Cover for the shoulder drive of a lifting robot arm, which people work beside. It hides the motor, its circuit board and a cable that rolls round them, and it travels up and down with them.

Datum: the shoulder's axis, y toward the column, z = 0 at the cover's lower edge.

- The cable, 5 thick, rolls on a radius of 43 round the drive.
- The board's leads reach z = 129.
- The bracket below is 92.4 wide and reaches up into the cover. It has its underside at z = 1 and its top face at z = 15, and M3 screws come up through it at (±40, 41). Its rear wall begins at y = 49 and reaches z = 30.
- Under the bracket, two round rubber stops for the arm, 10 thick, stand out from that wall at x = ±42, z = -14, and reach forward to y = 39.
- The column's face lies at y = 78.5, and bows forward to y = 72 in the middle. The cover slides past it without touching.
- The front should show the joint's zero position.
- 25 a year, wiped with alcohol.

The cable's outside runs at 43 + 2.5 = 45.5 mm. One millimetre of air and a 2.5 mm wall make the cover's radius 49 mm. From that round front the sides run straight back to the column.

At 25 a year it is sintered in PA12 and painted. The top is at 153 mm, which leaves about 20 mm over the leads for fingers and slack, and it falls by 6 mm toward the front.

The back is open, because the column closes it. Its edges follow the column's face, bow included, at 2 mm. Below, the rear is cut away up to z = 30.3 to pass the bracket's wall.

Two bosses inside the walls stand on the bracket's top and take M3 inserts, so the screws are out of sight underneath. They are at y = 35, not at the bracket's y = 41. There they couldn't be driven: the rubber stops stand right under them, 10 mm below their heads, and an M3 x 16 screw is 19 mm long with its head. At y = 35 the heads pass the stops by 1.25 mm, and the bosses clear the cable by 1.7 mm. The bracket's designer is asked to move its two counterbored holes forward by the same 6 mm, to (±40, 35); without that the cover can't be screwed on. A tick between two arrows is sunk into the front as the zero mark, and three fine grooves run under the top edge.

The model, in FreeCAD:

```python
"""Shoulder cover."""

import math
import FreeCAD as App
import Part
from FreeCAD import Vector

COLUMN_Y = 175
SHELL_HALF, SHELL_FRONT = 70, -69
HOOD_FLAT, HOOD_CREST, HOOD_T = 40, -78, 2.5
SHOULDER_Y, LINK = 25, 200
YOKE_Z, YOKE_T, YOKE_HIGH = 586, 14, 29
YOKE_WALL = (49, 71)
YOKE_COVER_SCREW = (40, 35)  # the cover's screws pass in front of the rubber stops
COVER_Z, COVER_R, COVER_BACK, COVER_TOP = 585, 49, 76.5, 153
COVER_KNEE, COVER_DROP, COVER_MARK_Z = 0, 6, 11
WALL = 2.5
GROOVES = (4, 8.3, 12.6)
GROOVE_W = 1.8
GROOVE_DEEP = 0.7
UP = Vector(0, 0, 1)
FRONT = Vector(0, -1, 0)
INSERT_L = 5


def outline(points):
    """A face through the corners."""
    return Part.Face(Part.makePolygon(points + points[:1]))


def hood_plan(inset, half, back):
    y = SHELL_FRONT - HOOD_T + inset
    arc = Part.Arc(Vector(-HOOD_FLAT, y, 0), Vector(0, HOOD_CREST + inset, 0), Vector(HOOD_FLAT, y, 0)).toShape()
    sides = Part.makePolygon([
        Vector(HOOD_FLAT, y, 0), Vector(half, y, 0), Vector(half, back, 0),
        Vector(-half, back, 0), Vector(-half, y, 0), Vector(-HOOD_FLAT, y, 0),
    ])
    return Part.Face(Part.Wire([arc] + sides.Edges))


def roof(down, half, high=50):
    """A band of that height on the cover's top, which falls from its knee to its tip, lowered by down."""
    top = COVER_TOP - down
    tip = COVER_R + 5
    line = [
        Vector(-half, LINK, top),
        Vector(-half, -COVER_KNEE, top),
        Vector(-half, -tip, top - COVER_DROP * (tip - COVER_KNEE) / (COVER_R - COVER_KNEE)),
    ]
    return outline(line + [p + UP * high for p in reversed(line)]).extrude(Vector(2 * half, 0, 0))


def grooves(core):
    """The three fine grooves under the cover's top edge."""
    return [roof(g + GROOVE_W, LINK / 2, GROOVE_W).cut(core) for g in GROOVES]


SHOULDER_BOSS_Z = YOKE_Z + YOKE_T - COVER_Z


def shoulder_body(inset):
    r = COVER_R - inset
    back = COVER_BACK + 10
    arc = Part.Arc(Vector(-r, 0, 0), Vector(0, -r, 0), Vector(r, 0, 0)).toShape()
    sides = Part.makePolygon([Vector(r, 0, 0), Vector(r, back, 0), Vector(-r, back, 0), Vector(-r, 0, 0)])
    body = Part.Face(Part.Wire([arc] + sides.Edges)).extrude(UP * (COVER_TOP + 1))
    return body.cut(roof(inset, COVER_R + 1)).removeSplitter()


x, y = YOKE_COVER_SCREW
cover = shoulder_body(0)
rim = [
    e for e in cover.Edges
    if min(v.Z for v in e.Vertexes) > COVER_TOP / 2
    and math.hypot(e.CenterOfMass.x, min(e.CenterOfMass.y, 0)) > COVER_R / 2
]
cover = cover.makeFillet(1.5, rim)
cover = cover.cut(shoulder_body(WALL))
cover = cover.cut(grooves(shoulder_body(GROOVE_DEEP)))

for side in (1, -1):  # screw bosses
    x0 = min(side * (x - 4.5), side * (COVER_R - 1))
    boss = Part.makeBox(COVER_R - 1 - (x - 4.5), 9, 12, Vector(x0, y - 4.5, SHOULDER_BOSS_Z))
    corners = [e for e in boss.Edges if e.BoundBox.ZLength > 11]
    cover = cover.fuse(boss.makeFillet(1, corners))
cover = cover.removeSplitter()

hood = hood_plan(-2, SHELL_HALF, 0).translated(Vector(0, COLUMN_Y - SHOULDER_Y, 0))
cover = cover.cut(hood.extrude(UP * COVER_TOP))
wall_y = YOKE_WALL[0] - 0.3
cover = cover.cut(Part.makeBox(
    2 * SHELL_HALF, 2 * COVER_BACK - wall_y, YOKE_Z + YOKE_HIGH + 0.3 - COVER_Z,
    Vector(-SHELL_HALF, wall_y, 0)))

# the shoulder's zero mark: a tick between two arrows
mark_y = -(COVER_R - GROOVE_DEEP - 0.3)
for side in (1, -1):
    arrow = outline([
        Vector(side * 2, mark_y, COVER_MARK_Z),
        Vector(side * 6, mark_y, COVER_MARK_Z + 3),
        Vector(side * 6, mark_y, COVER_MARK_Z - 3),
    ])
    cover = cover.cut(arrow.extrude(FRONT * 2))
cover = cover.cut(Part.makeBox(1, 2, 8, Vector(-0.5, mark_y - 2, COVER_MARK_Z - 4)))

# M3 inserts for the yoke's screws
for side in (1, -1):
    cover = cover.cut(Part.makeCylinder((3 + 1) / 2, INSERT_L + 2, Vector(side * x, y, SHOULDER_BOSS_Z), UP))

result = cover.removeSplitter()
Part.show(result)
```
